A 6 to 24 GHz horn has four metal ridges at right angles round its axis. Two carry feed probes. This part is the ridge opposite each probe, and one design must serve both places. 80 a year.

Heights are from the ridge's foot, radii from the horn's axis:
- The foot stands in a slot 4.05 mm wide and 1 mm deep.
- A throat of 22.1 mm bore surrounds it up to 17.5 mm. Two M2 screws come in through its wall at 8.8 and 14.3 mm, and reach a radius of 7 mm.
- Opposite ridges must face each other across 1.2 mm in the throat. Adjacent ridges must not touch.
- Probe pins, 0.5 mm thick, cross the gap at 0.9 mm or 1.8 mm. Their sprung tips reach a radius of 1.0 mm on this side and need centring contact.
- Beyond the throat the wave must pass gradually into free space, within 68 mm height and 34 mm radius.

The working edge is a curve with bevels, and the part must conduct, so I mill it from 6061 flat bar, 4 mm thick to suit the slot.

In the throat the edge runs straight, 0.6 mm from the axis. At full thickness four such ridges would collide there. Bevels at 45° bring each edge down to 0.5 mm, and adjacent bevels then lie 0.5 mm apart. From 18.5 mm up, the edge leaves on an arc of about 51 mm radius toward a point 27 mm from the axis at 63 mm, where the tip is rounded to 1.5 mm. It starts tangent to the straight part, so the wave meets no step. The mouth is then about 52 mm across, roughly one wavelength at 6 GHz.

Two blind M2 threads, 4.8 mm deep, draw the back's two long edges against the throat for contact.

Both probe heights get a seat, 0.55 mm across and 0.4 mm deep. The same ridge therefore fits opposite either probe.

The part in OpenSCAD (millimetres):

```openscad
// Plain ridge.

$fn = 96;

RIDGE_T = 4;
RIDGE_EDGE = 0.5;
RIDGE_L = 63;
RIDGE_IN = 0.6;
RIDGE_OUT = 11;
RIDGE_MOUTH = 27;
RIDGE_SCREWS = [8.8, 14.3];
SLOT_DEPTH = 1;
THROAT_H = 21.5;
PEDESTAL_H = 5;
PROBE_HEIGHTS = [0.9, 1.8];
PROBE_SEAT = [0.55, 0.4];  // diameter, depth
RIDGE_THREAD = 4.8;
RIDGE_FOOT = PEDESTAL_H - SLOT_DEPTH;
THROAT_BORE_R = RIDGE_OUT + 0.05;
SCREW_D = 2;
SCREW_PITCH = 0.4;

RIDGE_STRAIGHT = THROAT_H - RIDGE_FOOT + 1;
RIDGE_BACK = sqrt(pow(THROAT_BORE_R, 2) - pow(RIDGE_T, 2) / 4);  // the screws draw both back edges against the throat
RIDGE_CURVE = bend_radius(RIDGE_MOUTH - RIDGE_IN, RIDGE_L - RIDGE_STRAIGHT);
RIDGE_BEVEL = (RIDGE_T - RIDGE_EDGE) / 2;
BEVEL_SWEEP = 70;
TIP_R = 1.5;
ARC_STEPS = 64;
eps = 0.01;

// Radius of an arc that leaves along Y and ends dx across and dy along.
function bend_radius(dx, dy) = (dx * dx + dy * dy) / (2 * dx);

// The point at fraction t of the arc from the straight's end at x to the point end.
function bend(x, end, t) =
    let (dx = end[0] - x,
         dy = end[1] - RIDGE_STRAIGHT,
         r = bend_radius(dx, dy),
         a = t * atan2(dy, r - dx))
    [x + r * (1 - cos(a)), RIDGE_STRAIGHT + r * sin(a)];

// Blind tapped hole down from the origin: the thread, and the core hole three pitches deeper.
module tapped(d, pitch, depth) {
    translate([0, 0, -depth])
        cylinder(d = d, h = depth + eps);
    translate([0, 0, -depth - 3 * pitch])
        cylinder(d = d - pitch, h = depth + 3 * pitch + eps);
}

module ridge_side() {
    inner_end = [RIDGE_MOUTH, RIDGE_L];
    outer_end = [RIDGE_MOUTH + 3.5, RIDGE_L - 5];
    // The foot runs on below Y = 0 and is cut off there, so only the tip is rounded.
    intersection() {
        offset(r = TIP_R) offset(delta = -TIP_R)
            polygon(concat(
                [[RIDGE_IN, -3 * TIP_R]],
                [for (i = [0:ARC_STEPS]) bend(RIDGE_IN, inner_end, i / ARC_STEPS)],
                [for (i = [ARC_STEPS:-1:0]) bend(RIDGE_BACK, outer_end, i / ARC_STEPS)],
                [[RIDGE_BACK, -3 * TIP_R]]
            ));
        square([RIDGE_MOUTH + 5, RIDGE_L + 1]);
    }
}

// Section of the bevel cut on side s: X across the ridge, Y through its thickness.
module wedge(s) {
    polygon([
        [RIDGE_IN - 0.2, s * (RIDGE_EDGE / 2 - 0.2)],
        [RIDGE_IN + RIDGE_BEVEL + 1, s * (RIDGE_T / 2 + 1)],
        [RIDGE_IN - 0.2, s * (RIDGE_T / 2 + 1)]
    ]);
}

module bevel(s) {
    translate([0, RIDGE_STRAIGHT + eps, 0])
        rotate([90, 0, 0])
            linear_extrude(height = RIDGE_STRAIGHT + 2 * eps)
                wedge(s);
    translate([RIDGE_IN + RIDGE_CURVE, RIDGE_STRAIGHT, 0])
        rotate([0, 0, 180 - BEVEL_SWEEP])
            rotate_extrude(angle = BEVEL_SWEEP, $fn = 360)
                translate([RIDGE_IN + RIDGE_CURVE, 0])
                    mirror([1, 0])
                        wedge(s);
}

// X runs out from the beam's axis and Y along it. A probe passes through a fed ridge
// and crosses the gap; its sprung tip centres in a seat of the plain one opposite.
module horn_ridge() {
    difference() {
        linear_extrude(height = RIDGE_T, center = true)
            ridge_side();
        for (s = [-1, 1])
            bevel(s);
        for (y = RIDGE_SCREWS)
            translate([RIDGE_BACK, y, 0])
                rotate([0, 90, 0])
                    tapped(SCREW_D, SCREW_PITCH, RIDGE_THREAD);
        for (height = PROBE_HEIGHTS)
            translate([RIDGE_IN - eps, height, 0])
                rotate([0, 90, 0])
                    cylinder(d = PROBE_SEAT[0], h = PROBE_SEAT[1] + eps);
    }
}

horn_ridge();
```
